Operators of a hydraulic valve hold this knob all day, often with oily gloves, and pull it to and fro through about 50 mm each way.

- It goes on a 12 mm steel rod that ends in a square shoulder. Above the shoulder come a 3 mm relief and an M10 thread, ending 24 mm up.
- The foot of the knob rests on that shoulder.
- Side load up to 250 N at mid-height, in any direction; the hand must not slip off upward.
- It may rise up to 75 mm above the shoulder.
- Rain, sun, mineral oil, -20 to 70 °C.
- 3,000 a year, at low cost each.

Bakelite stands up to oil and heat and needs no finishing. At 3,000 a year a simple compression mould is worth having.

The knob is 48 mm long and widens from 16 mm at the foot to 24 mm near the top, so a pulling hand wedges against it and doesn't slide off. From the widest edge, 45 mm up, it bevels in to 19 mm. The mould parts at that edge, and both halves draw freely. The foot and top edges are rounded to 1 mm.

The M10 thread is moulded on a core that unscrews. It is 25 mm deep, 1 mm more than the rod's end, so the foot seats on the shoulder first. About 20 mm of engaged thread spreads the side load along the brittle wall. Beyond the thread a tapered 8 mm hole runs on to 40 mm and takes material out of the thick middle.

The part in FreeCAD (millimetres):

```python
"""Knob."""

import FreeCAD as App
import Part
from FreeCAD import Vector

ROD_THREAD = 10
KNOB_L, KNOB_FOOT, KNOB_D, KNOB_TOP, KNOB_BEVEL = 48, 16, 24, 19, 3
KNOB_BAND, KNOB_STEP = 10, 0.3
KNOB_THREAD, KNOB_CORE, KNOB_DEPTH = 25, 8, 40


def turned(*outline):
    """A solid of revolution about z, from its (radius, z) corners."""
    points = [Vector(x, 0, z) for x, z in outline]
    face = Part.Face(Part.makePolygon(points + points[:1]))
    return face.revolve(Vector(0, 0, 0), Vector(0, 0, 1), 360)


widest = KNOB_L - KNOB_BEVEL
band = widest - KNOB_BAND
r = (KNOB_FOOT + (KNOB_D - KNOB_FOOT) * band / widest) / 2
knob = turned((0, 0), (KNOB_FOOT / 2, 0), (r - KNOB_STEP, band - KNOB_STEP), (r, band), (KNOB_D / 2, widest), (KNOB_TOP / 2, KNOB_L), (0, KNOB_L))
ends = [
    e for e in knob.Edges
    if isinstance(e.Curve, Part.Circle)
    and (abs(e.CenterOfMass.z) < 1e-4 or abs(e.CenterOfMass.z - KNOB_L) < 1e-4)
]
knob = knob.makeFillet(1, ends)
knob = knob.cut(Part.makeCylinder(ROD_THREAD / 2, KNOB_THREAD))
knob = knob.cut(Part.makeCone(KNOB_CORE / 2, KNOB_CORE / 2 - 0.4, KNOB_DEPTH - KNOB_THREAD, Vector(0, 0, KNOB_THREAD)))

result = knob
Part.show(result)
```
